A left-hand mecanum wheel holds its rollers between two identical side parts, set face to face. Design that side part; 1,200 are needed a year, and tooling may be bought for it.

From the wheel's axis and middle plane:
- hub: flange face 15 mm from the middle plane, 56 mm across, with a 21.9 mm pilot and six M4 threads on a 47 mm circle;
- sixteen rollers, 22.5° apart, their middles 67.5 mm from the axis, slanted 45° to it;
- each roller is 17 mm across and 44 mm long with its bushes, on a fixed 4.95 mm axle whose ends stand 22.5 mm from the roller's middle and take M3 screws;
- the rollers touch the floor at radius 76 mm;
- a fixed block stands 46 mm from the middle plane.

One roller may carry 200 N, and push along its axle with 170 N. Each must be removable alone.

Each axle end needs a face square to it, so the rim has sixteen tabs slanted at 45°. Cut from solid they would take long angled milling; pressed from 1.5 mm 5052 sheet they all come at once, and the volume carries the tool.

The rim is a ring of ridges. One flank of each is the tab, with a 3.2 mm hole for the M3 screw; the other covers the same roller 9.5 mm from its axis, 1 mm clear of the barrel. As the flanks join, each tab is braced by its neighbour. The tabs stand 45 mm apart along the roller, which leaves 0.5 mm at each end of its 44 mm.

The middle rises as a conical boss to meet the hub's flange at 15 mm, with a 22 mm bore on the pilot and six 4.5 mm holes. Boss and dished rim also stiffen the thin sheet. The edge ends at radius 73.5 mm, 2.5 mm off the floor.

The part in CadQuery (millimetres):

```python
"""Wheel plate left."""

import math
import cadquery as cq

WHEEL_D = 152
CLEARANCE = {2: 2.4, 2.5: 2.9, 3: 3.4, 4: 4.5, 5: 5.5, 6: 6.6}
ROLLERS, ROLLER_SLANT = 16, 45
ROLLER_D = 17
ROLLER_R = (WHEEL_D - ROLLER_D) / 2
PIN_HOLE = 3.2
PLATE_T, PLATE_R = 1.5, 73.5
TAB = 22.5  # a roller's middle to the tab that carries it
RISER = 9.5  # a roller's axis to the face that covers it
RIDGE_R, VALLEY_R, CROWN_R, DISH_R = 3, 2, 2, 2
BOSS_H, BOSS_TOP, BOSS_FOOT, DISH_FOOT, DISH_ANGLE = 15, 29, 37, 45, 52
WHEEL_FACE = BOSS_H + PLATE_T
BOLTS, BOLT_PCD, WHEEL_BORE = 6, 47, 22


def ring_of(radius, angles):
    return [(radius * math.cos(math.radians(a)), radius * math.sin(math.radians(a))) for a in angles]


WHEEL_BOLTS = ring_of(BOLT_PCD / 2, range(0, 360, 360 // BOLTS))


def roller_place(k, hand):
    """Roller k of a wheel, z along the roller; hand is 1 for a right-hand wheel and -1 for a left-hand one."""
    return cq.Location((0, 0, 0), (0, 0, 1), k * 360 / ROLLERS) * cq.Location((ROLLER_R, 0, 0), (1, 0, 0), -hand * ROLLER_SLANT)


def plate_form(rise, reach, under):
    """What lies under a right-hand wheel plate, up to rise above its underside: a boss, a dish, and a rim of slanted teeth."""
    slant = math.radians(ROLLER_SLANT)
    ridge_y, ridge_z = (TAB - RISER) * math.cos(slant), (TAB + RISER + 2 * rise) * math.sin(slant)
    boss, dish = math.atan2(BOSS_H, BOSS_FOOT - BOSS_TOP), math.radians(DISH_ANGLE)
    boss_out, dish_in, top = rise * math.tan(boss / 2), rise * math.tan(dish / 2), ridge_z + 5

    roof_points = [(ridge_y - ridge_z - under, -under), (ridge_y + ridge_z + under, -under), (ridge_y, ridge_z)]
    roof = cq.Sketch().polygon(roof_points + roof_points[:1]).vertices(">Y").fillet(RIDGE_R + rise).reset()
    tooth = cq.Workplane("YZ", origin=(BOSS_FOOT, 0, 0)).placeSketch(roof).extrude(reach).val()
    teeth = cq.Workplane("XY").polarArray(0, 0, 360, ROLLERS).eachpoint(lambda loc: tooth.moved(loc))
    rim = cq.Workplane("XY", origin=(0, 0, -under - 1)).polygon(ROLLERS, 2 * reach).extrude(top + under)
    form = (
        cq.Workplane("XY", origin=(0, 0, -under))
        .polygon(ROLLERS, 2 * (DISH_FOOT + 1.5))
        .extrude(ridge_z + under + 1)
        .union(teeth)
        .intersect(rim)
        .edges("%LINE")
        .filter(lambda e: 3 < e.Center().z < ridge_z - 5 and abs(e.tangentAt(0.5).z) < 0.4)
        .fillet(VALLEY_R + PLATE_T - rise)
    )

    hollow_points = [
        (0, BOSS_H + rise),
        (BOSS_TOP + boss_out, BOSS_H + rise),
        (BOSS_FOOT + boss_out, rise),
        (DISH_FOOT - dish_in, rise),
        (DISH_FOOT - dish_in + (top - rise) / math.tan(dish), top),
        (0, top),
    ]
    hollow = (
        cq.Sketch()
        .polygon(hollow_points + hollow_points[:1])
        .vertices(">>X[1]")
        .fillet(DISH_R + rise)
        .reset()
        .vertices("<Y")
        .fillet(DISH_R + PLATE_T - rise)
        .reset()
    )
    form = form.cut(cq.Workplane("XZ").placeSketch(hollow).revolve(360, (0, 0, 0), (0, 1, 0)))
    cone = max(form.faces("%CONE").vals(), key=lambda f: f.Area())
    crown = [e for e in cone.Edges() if e.BoundingBox().zmin > BOSS_H / 3]
    return form.newObject(crown).fillet(CROWN_R + rise)


def make_wheel_plate_right():
    pins = (
        cq.Workplane("XY")
        .pushPoints([roller_place(k, 1) * cq.Location((0, 0, TAB + PLATE_T / 2)) for k in range(ROLLERS)])
        .cylinder(2 * PLATE_T, PIN_HOLE / 2, combine=False)
    )
    return (
        plate_form(PLATE_T, PLATE_R + 4, 3)
        .cut(plate_form(0, PLATE_R + 6, 4))
        .intersect(cq.Workplane("XY").cylinder(WHEEL_D, PLATE_R))
        .copyWorkplane(cq.Workplane("XY", origin=(0, 0, WHEEL_FACE)))
        .pushPoints([(0, 0)])
        .hole(WHEEL_BORE, 2 * PLATE_T)
        .pushPoints(WHEEL_BOLTS)
        .hole(CLEARANCE[4], 2 * PLATE_T)
        .cut(pins)
    )


result = make_wheel_plate_right().mirror("XZ", (0, 0, 0))
```
